- Chassis of a 530 A tap-off box: loaded on the bench, then lowered by hand through the door opening. 500 a year.
- Datum: housing centre, (right, up) in mm.
- Rests on M6 bushes at (-190, ±163), (210, ±163), (310, ±163); the last four also hold a bridge.
- M6 from behind, busbar posts: -133 and 180 at heights 124, 42, -40; -27, 25, 77, 156 at -108; earth -133, 140 at -149.
- M6 from the front: switch (-36 and 64, 152 and -68); pillars (-302, ±148), (-118, 100), (-118, 18), (-80, -163); bracket (105 and 128, -128).
- Shaft bush, 12 mm: (55, -131).
- Plug housing, 248 to 314, ±107, passes through with all phases and neutral.
- Opening ±328 by ±175. Hinge lugs intrude to -291, beyond heights 171 and -169.
- Earths the housing through posts and bushes.
- Load: closing the switch pushes six jaws rearward, 73 N each.

The busbars are assembled on this plate outside the box, so it must pass the door opening in one piece. It is 638 x 346 mm, which leaves 2 mm above, below and at the right. The left end narrows to 320 mm, because the full height would catch the hinge lugs.

It is flat 3 mm galvanised sheet, laser-cut. Zinc, unlike paint, conducts at the bolted joints, and the earth path runs through them.

One window, 72 x 222 mm, surrounds the whole plug housing. Separate holes would put a closed ring of steel round each 530 A conductor, and the alternating field would heat it. In a common window the currents nearly cancel.

A cut-out of 100 x 260 mm near the left end is the hold for lowering the chassis.

Bolts into posts and bushes have 6.6 mm holes. The other eleven get clinch nuts in 8.7 mm holes, since nobody can hold a nut behind the plate once it is in the box.

The model, in OpenSCAD:

```openscad
// Mounting plate.

$fn = 96;

STEEL = 3;
M6_HOLE = 6.6;
M6_CLINCH = 8.7;
PM = [-1, 1];
PLUG_X = 290;
PLUG_PITCH = 42;
FUSE_X = 44;
FUSE_Y = PLUG_PITCH;
POLE_PITCH = 82;
POLES = [POLE_PITCH, 0, -POLE_PITCH];
PHASES_Y = [for (y = POLES) FUSE_Y + y];
NEUTRAL_Y = -108;
EARTH_Y = -149;
BAR_END = -166;
NEUTRAL_END = -60;
POST_IN = 33;
NEUTRAL_POSTS_X = [NEUTRAL_END + POST_IN, 25, 77, 156];
EARTH_POSTS_X = [BAR_END + POST_IN, 140];
FEED_POST_X = 180;  // holds each feed link against the push of the outlet's tab
SHROUD_X = [-42, 24];
BASE_BOLTS = [for (x = [-80, 20], j = PM) [x, 110 * j]];
PARK_X = 78;
PARK_BOLTS = [for (x = [-17, 6]) [FUSE_X + PARK_X + x, -128]];
LOCK_X = 55;
LOCK_Y = -131;
LOCK_D = 10;
PLATE_X = [-312, 326];
PLATE_HALF = 173;
BOLT_Y = 163;
BRIDGE_BOLTS = [for (x = [210, 310], j = PM) [x, BOLT_Y * j]];
PLATE_BOLTS = [for (j = PM) [-190, BOLT_Y * j]];
POSTS = concat(
    [for (y = PHASES_Y) [BAR_END + POST_IN, y]],
    [for (x = NEUTRAL_POSTS_X) [x, NEUTRAL_Y]],
    [for (y = PHASES_Y) [FEED_POST_X, y]]
);
EARTH_POSTS = [for (x = EARTH_POSTS_X) [x, EARTH_Y]];
PILLARS = concat(
    [for (j = PM) [-302, 148 * j]],
    [for (i = [1, 2]) [-118, PHASES_Y[i] + 58]],
    [[-80, -BOLT_Y]]
);
PLATE_NUTS = concat(
    PILLARS,
    PARK_BOLTS,
    [for (p = BASE_BOLTS) [FUSE_X, FUSE_Y] + p]
);

function span(size, middle = 0) = [middle - size / 2, middle + size / 2];

// A rectangle; r rounds its corners.
module pad(x, y, r) {
    offset(r = r)
        offset(delta = -r)
            translate([x[0], y[0]])
                square([x[1] - x[0], y[1] - y[0]]);
}

module holes(d, places) {
    for (p = places)
        translate(p)
            circle(d = d);
}

linear_extrude(height = STEEL)
    difference() {
        union() {
            pad([PLATE_BOLTS[0][0] - 12, PLATE_X[1]], span(2 * PLATE_HALF), r = 4);
            pad([PLATE_X[0], 0], span(2 * PLATE_HALF - 26), r = 4);
        }
        pad([PLATE_X[0] + 22, BAR_END - 24], span(260), r = 12);  // a hold for lowering the chassis in
        pad([PLUG_X + SHROUD_X[0] - 4, PLUG_X + SHROUD_X[1] + 2], span(5 * PLUG_PITCH + 12), r = 3);  // one window round all poles
        holes(M6_HOLE, concat(BRIDGE_BOLTS, PLATE_BOLTS, POSTS, EARTH_POSTS));
        holes(LOCK_D + 2, [[LOCK_X, LOCK_Y]]);
        holes(M6_CLINCH, PLATE_NUTS);
    }
```
